- Decorative plate under one post of a lifting ring on the side of a wooden chest. It spreads the post's load on the wood.
- Datum: the post's axis, square to the chest's side.
- Wood: 18 mm veneered plywood, with a 5.5 mm hole on the axis.
- Post: a round foot 12 mm in diameter is drawn against the plate by a 5 mm screw through that hole.
- A second post with an identical plate stands 58 mm away, level with this one. The plates must not touch.
- Lifting puts 125 N upwards on the post, 17 mm out from the plate.
- Hands brush past it, in a heated hall.
- Style: old country ironwork.
- Four per chest, 1,200 a year.

The post's foot alone would press on about 90 mm² of veneer round the hole. A diamond 57 mm wide and 60 mm high covers some 1,700 mm² and suits the ironwork style. Its width leaves a gap to the next plate, 58 mm away.

Mild steel 4.76 mm thick is stiff enough to pass the post's 2.1 Nm of tilt outwards. The outline and the 5.5 mm hole are cut by laser. The hole is wider than the plate is thick, so it cuts cleanly.

Four facets are then milled from a 2 mm edge up to a small flat at full thickness. That flat is 17 by 18 mm between its points, just enough for the 12 mm foot to sit on fully. The four tips are rounded to 2 mm for passing hands. Tumbling removes burrs, and the plate is blacked and oiled.

CAD program (FreeCAD, mm):

```python
"""Backplate. A diamond that swells toward its middle in four facets."""

import FreeCAD as App
import Part
from FreeCAD import Vector

PLATE_W, PLATE_H, PLATE_T, PLATE_R = 57, 60, 4.76, 2
PLATE_EDGE, PLATE_CROWN = 2, 0.3  # its facets rise from this thickness to a flat of this share of its width
EYE_CLEAR = 5.5


def diamond(z=0, share=1):
    w, h = share * PLATE_W / 2, share * PLATE_H / 2
    return Part.makePolygon([Vector(w, 0, z), Vector(0, h, z), Vector(-w, 0, z), Vector(0, -h, z), Vector(w, 0, z)])


outline = Part.Face(diamond()).extrude(Vector(0, 0, PLATE_T))
corners = [e for e in outline.Edges if abs(e.tangentAt(e.FirstParameter).z) > 0.99]
outline = outline.makeFillet(PLATE_R, corners)

plate = Part.makeLoft([diamond(), diamond(PLATE_EDGE), diamond(PLATE_T, PLATE_CROWN)], True, True)
plate = plate.common(outline)
plate = plate.cut(Part.makeCylinder(EYE_CLEAR / 2, PLATE_T + 2, Vector(0, 0, -1)))

result = plate
Part.show(result)
```
